Each of a gripper's six upright fingers needs a backbone; that is 360 a year. Heights count from the finger's lower pivot. On the inner side it carries two blocks, their faces 14 mm out from the pivot. The lower is a fork 26 mm wide with M4 threads 9 mm up and right, and 9 mm down and left, seen from outside. The upper is a guide 20 mm wide with M4 threads on the middle line at 245 and 290 mm, and its head reaches out over the backbone from 324 mm up. On the outer side lies a plastic jaw, 48 mm wide, which starts at -115 mm. It has screw holes 16 mm either side at -100 and 32 mm, and threads 17 mm either side at 310 mm. A tyre presses the jaw inward with up to 140 N at 370 mm. The finger is held at the pivot and near 295 mm. It should be light.

Everything bolts to two parallel faces, so a flat bar is enough: 8 mm aluminium, laser cut. It is 46 mm wide, 1 mm inside the jaw on each side, and runs from -108 to 320 mm, just under the guide's head.

The jaw must lie flat, so the screws of fork and guide are countersunk from the outer face, beneath it. The jaw's top screws go in from the inner face, where 17 mm from the middle their heads clear the 20 mm guide. Four M4 threads in the bar take the jaw's lower screws, which saves nuts.

Five 26 mm holes take out about 57 g a finger. The worst is at 190 mm, where 20 mm of width is left. With 140 N on the jaw the pivot reacts with 140 x 75 / 295 = 36 N, so the moment there is 6.8 N m and the stress 32 MPa, even without help from the jaw.

The model, in FreeCAD:

```python
"""Finger bar."""

import FreeCAD as App
import Part
from FreeCAD import Vector

CLEAR = {3: 3.4, 4: 4.5, 5: 5.5, 6: 6.6, 8: 9, 10: 11}  # ISO 273 medium
BAR_X, BAR_T, BAR_W, BAR_BOTTOM, BAR_TOP = 14, 8, 46, -108, 320
BAR_HOLE_D, BAR_HOLE_ZS = 26, (-75, -32, 75, 132, 190)
JAW_X = BAR_X + BAR_T
JAW_SCREW_Y, JAW_SCREW_ZS, JAW_TOP_SCREW_Y, JAW_TOP_SCREW_Z = 16, (-100, 32), 17, 310
GUIDE_SCREW_ZS = (245, 290)
CLEVIS_SCREW_Y = 9
CLEVIS_SCREW_Z = 9


def drilled(places, d, depth, mouth=0):
    """A plain hole at each place, countersunk at 90 degrees to the diameter mouth."""
    holes = []
    for at, normal in places:
        into = normal * -1
        if mouth:
            sink = (mouth - d) / 2
            cone = Part.makeCone(mouth / 2, d / 2, sink, at, into)
            shank = Part.makeCylinder(d / 2, depth - sink, at + into * sink, into)
            holes.append(cone.fuse(shank))
        else:
            holes.append(Part.makeCylinder(d / 2, depth, at, into))
    return holes


def countersunk(places, d, depth):
    """The seat of an ISO 10642 screw."""
    return drilled(places, CLEAR[d], depth, round(2.24 * d, 2))


JAW_SCREWS = [(side * JAW_SCREW_Y, z) for z in JAW_SCREW_ZS for side in (1, -1)]
JAW_TOP_SCREWS = [(side * JAW_TOP_SCREW_Y, JAW_TOP_SCREW_Z) for side in (1, -1)]
CLEVIS_SCREWS = [(side * CLEVIS_SCREW_Y, side * CLEVIS_SCREW_Z) for side in (1, -1)]
GUIDE_SCREWS = [(0, z) for z in GUIDE_SCREW_ZS]


def on_bar(spots, x, out):
    """Places on an upright face of a finger, from their y and z; out is 1 on the outer face and -1 on the inner one."""
    return [(Vector(x, y, z), Vector(out, 0, 0)) for y, z in spots]


bar = Part.makeBox(BAR_T, BAR_W, BAR_TOP - BAR_BOTTOM, Vector(BAR_X, -BAR_W / 2, BAR_BOTTOM))
bar = bar.makeFillet(3, [e for e in bar.Edges if abs(e.Length - BAR_T) < 1e-6])

holes = drilled(on_bar([(0, z) for z in BAR_HOLE_ZS], JAW_X, 1), BAR_HOLE_D, BAR_T)
holes += drilled(on_bar(JAW_SCREWS, JAW_X, 1), 4, BAR_T)  # M4
holes += countersunk(on_bar(CLEVIS_SCREWS + GUIDE_SCREWS, JAW_X, 1) + on_bar(JAW_TOP_SCREWS, BAR_X, -1), 4, BAR_T)

result = bar.cut(holes)
Part.show(result)
```
